- Keeps a 10 × 30 × 9 ball bearing in its housing, at three places in a robot's wrist: 900 a year.
- Datum: the housing's face, flush with the bearing's outer ring.
- The face is 66 across at the smallest place, with two M4 threads on a 54 circle.
- A 10 mm shaft and the bearing's inner ring, 17 across, turn in the middle.
- A belt pulley turns above, from 3 mm over the face, and is 44 across.
- Gear thrust pushes the bearing outward with up to 50 N.
- It runs dry, under a closed cover.

With 3 mm under the pulley this can only be a thin washer. I cut it by laser from 2 mm DC01 sheet, which leaves 1 mm of air.

The hole is 25. It overlaps the bearing's outer ring by 2.5 all round and stays 4 clear of the inner ring, so it holds the one without rubbing on the other. The outside is 66, the size of the smallest seat, so one piece serves all three places.

Two 4.5 holes on the 54 circle put the screw heads' inner edges at 23.5 from the centre, outside the pulley's 22. Two screws are plenty: they share 50 N.

The model, in OpenSCAD:

```openscad
// Bearing retainer.

$fn = 96;

eps = 0.01;

clear_4 = 4.5;

retainer = 66;
retainer_way = 25;
retainer_sheet = 2;
retainer_screws = 54;

difference() {
    cylinder(d = retainer, h = retainer_sheet);

    translate([0, 0, -eps])
        cylinder(d = retainer_way, h = retainer_sheet + 2 * eps);

    for (angle = [0, 180])
        rotate([0, 0, angle])
            translate([retainer_screws / 2, 0, -eps])
                cylinder(d = clear_4, h = retainer_sheet + 2 * eps);
}
```
